- Task: hold a lens down in an optical block, and an optical fibre at the right height above it.
- Datum: the block's seat for this part, z = 0, at the foot of a 29 mm counterbore. Below it the bore is threaded M24 × 1 for 9.5 mm, then 23 mm wide.
- Lens: plano-convex, 20 mm across, 6.7 mm thick, focal length 25 mm. Its flat face looks up at z = -11.35. A rubber ring, 16 × 1.5 mm, cushions it and wants about 20 % of squeeze.
- Fibre: in a bought adapter with an M12 × 1 thread, 7 mm long. The fibre's end sits 1 mm above the adapter's seat.
- Image: the fibre should be imaged 71 mm below the lens's curved face.
- Stray light must not reach the fibre.
- Dry inside; no load but the fibre's tug.
- 300 a year.

The lens equation sets the length. For an image at 71 mm, a 25 mm lens wants the fibre 38.6 mm from its upper principal plane. That plane lies 4.4 mm inside the flat face, so the fibre belongs about 34 mm above the face. Less the 1 mm in the adapter and the 11.35 mm down to the lens, the tube stands 22 mm above its shoulder.

Below the shoulder the nose reaches 10.15 mm. That leaves 1.2 mm for the 1.5 mm cushion, a squeeze of 20 %, and the shoulder sets it.

Every face but two flats is round about one axis, so it is turned from 6061-T6 and anodised black against stray light. The body is 28 mm across with a 16 mm bore, under a 7 mm roof threaded for the adapter. A relief under the shoulder lets it seat fully. Two milled flats, 24 mm apart, take a spanner.

The part in CadQuery (millimetres):

```python
"""Lens tube. Holds a lens down on its seat, and the fibre where the lens images it about 71 mm below the lens's curved face."""

import math
import cadquery as cq

APERTURE = 14
LENS_R = 13
LENS_T = 6.7
LENS_SEAT = 8
TUBE_SEAT = 24
TUBE_THREAD, TUBE_THREAD_L, TUBE_D, TUBE_BORE, TUBE_NOSE, TUBE_H, TUBE_TOP, TUBE_FLATS, TUBE_RELIEF = 24, 6.5, 28, 16, 22.6, 22, 7, 24, 2


def side_groove(root_d, z, width):
    """A groove round a spigot, from z upward."""
    return cq.Workplane("XY", origin=(0, 0, z)).circle(root_d).circle(root_d / 2).extrude(width)


LENS_TOP = LENS_SEAT - LENS_R + math.sqrt(LENS_R ** 2 - APERTURE ** 2 / 4) + LENS_T
TUBE_TIP = round(LENS_TOP + 1.2 - TUBE_SEAT, 2)


def tube_outline():
    """(radius, height) from the nose up to the top; z = 0 is the shoulder."""
    n, r, t, d = TUBE_NOSE / 2, TUBE_THREAD / 2, -TUBE_THREAD_L, TUBE_D / 2
    return [(n - 0.3, TUBE_TIP), (n, TUBE_TIP + 0.3), (n, t), (r, t + r - n), (r, 0), (d, 0), (d, TUBE_H - 0.5), (d - 0.5, TUBE_H)]


bore, roof = TUBE_BORE / 2, TUBE_H - TUBE_TOP
flats = (
    cq.Workplane("XY", origin=(0, 0, TUBE_H))
    .pushPoints([(side * (TUBE_FLATS + 10) / 2, 0) for side in (-1, 1)])
    .rect(10, TUBE_D)
    .extrude(-(TUBE_TOP + 1))
)

result = (
    cq.Workplane("XZ")
    .polyline(tube_outline() + [(6, TUBE_H), (6, roof), (bore, roof), (bore, TUBE_TIP)])
    .close()
    .revolve(360, (0, 0, 0), (0, 1, 0))
    .cut(side_groove(TUBE_NOSE, -TUBE_RELIEF, TUBE_RELIEF))
    .cut(flats)
)
```
